- Shutter of a balance's null sensor. It rides on the lever and shows a light detector whether the lever is level; it also limits the lever's swing.
- Datum: light beam's axis, running along x; y toward the lever, z up, in mm.
- Beam: 3.1 across, infrared at 880 nm. Detector: two elements, one above the other, meeting at z = 0; its face is at x = 1.2.
- Lever: end face y = 8.5, height z = ±3.5, pivot at y = 75.4. It has a flat seat at x = -0.25, from its end to y = 19.5, with a 3.4 hole at y = 14.
- Fixed pin, 2 across, along x at (y = 0, z = -6.5).
- Free gap round the beam: x = ±3.
- Allowed swing: 0.15 up and down at the beam, with the null midway.
- Overload pushes the vane up against the pin with 1.3 N.
- 4,000 a year. Stray light must not reflect.

Null and stops must agree, so one piece carries both openings and one laser program cuts them. The slit is 3.2 × 0.6 mm on the beam. The stop slot, 6.5 mm below it, is 2.3 mm high for the 2 mm pin, which gives 0.15 mm each way. If the vane shifts a little when it is screwed on, slit and slot shift together.

It is 5052 aluminium sheet, 0.5 mm thick, because it rides on the lever's long arm and should be light. On its seat the sheet lies in the middle plane, 0.95 mm from the detector. Black anodising alone does not keep this light from reflecting: its usual dyes are black to the eye, but at 880 nm they can send back some tens of per cent. So the cut and anodised vane is sprayed with matt carbon-black paint, about 0.02 mm thick, on both faces from the free end to y = 8; this sends back only a few per cent, and scatters it. The coat ends 0.5 mm short of the lever, so the seat stays free of paint, and it leaves 0.93 mm to the detector. The stop slot is masked, as paint there would take 0.02 mm from the swing each way and rub off on the pin. The slit is left open, so that its walls turn black too; that makes it about 0.56 mm high, and even if one wall took no paint, the null would move by only 0.01 mm.

The arm is 6.6 mm high, just under the lever's 7 mm, and reaches back to a 3.3 mm hole for an M3 screw. A tab 6 mm wide runs down round the stop slot. Below the slot 1.35 mm of metal remains; bending under 1.3 N gives about 7 MPa there.

CAD program (OpenSCAD, mm):

```openscad
// Vane. Slit and stop slot are cut together, so the null lies midway between the stops. Its origin is on the beam.
// Drawn flat: x here is the brief's y, y here is the brief's z, and the underside (z = 0) lies on the lever's seat, at the brief's x = -0.25.
// Finish, not drawn: black anodised, then matt carbon-black paint, 0.02 thick, on both faces from the free end to x = 8; the stop slot is masked.

$fn = 96;

CELL_Z = [10, 66];
SLOT = 4;
GUIDE_T = 5;
PIVOT_Z = 48;
SLOT_Z = [CELL_Z[0] + GUIDE_T + SLOT / 2, CELL_Z[1] - GUIDE_T - SLOT / 2];
LEVER_Z = [PIVOT_Z + SLOT / 2, SLOT_Z[1] - SLOT / 2];
LEVER_MID = (LEVER_Z[0] + LEVER_Z[1]) / 2;
BEAM_Y = -95.5;
SLIT = [3.2, 0.6];
VANE_T = 0.5;
VANE_SCREW = -81.5;
REBATE_Y = -76;
// a pin through a slot of the vane ends the lever's swing
STOP_Z = 47;
STOP_D = 2;
STOP_PLAY = 0.15;

arm = REBATE_Y - 1 - BEAM_Y;
screw = VANE_SCREW - BEAM_Y;
stop = STOP_Z - LEVER_MID;

module outline() {
    // rounds the inner corner only
    offset(r = -1) offset(delta = 1)
        polygon([
            [-3, stop - 2.5], [3, stop - 2.5], [3, -3.3],
            [arm, -3.3], [arm, 3.3], [-3, 3.3]
        ]);
}

module vane() {
    linear_extrude(height = VANE_T)
        difference() {
            outline();
            square(SLIT, center = true);
            translate([0, stop])
                square([SLIT[0], STOP_D + 2 * STOP_PLAY], center = true);
            translate([screw, 0])
                circle(r = 1.65);
        }
}

vane();
```
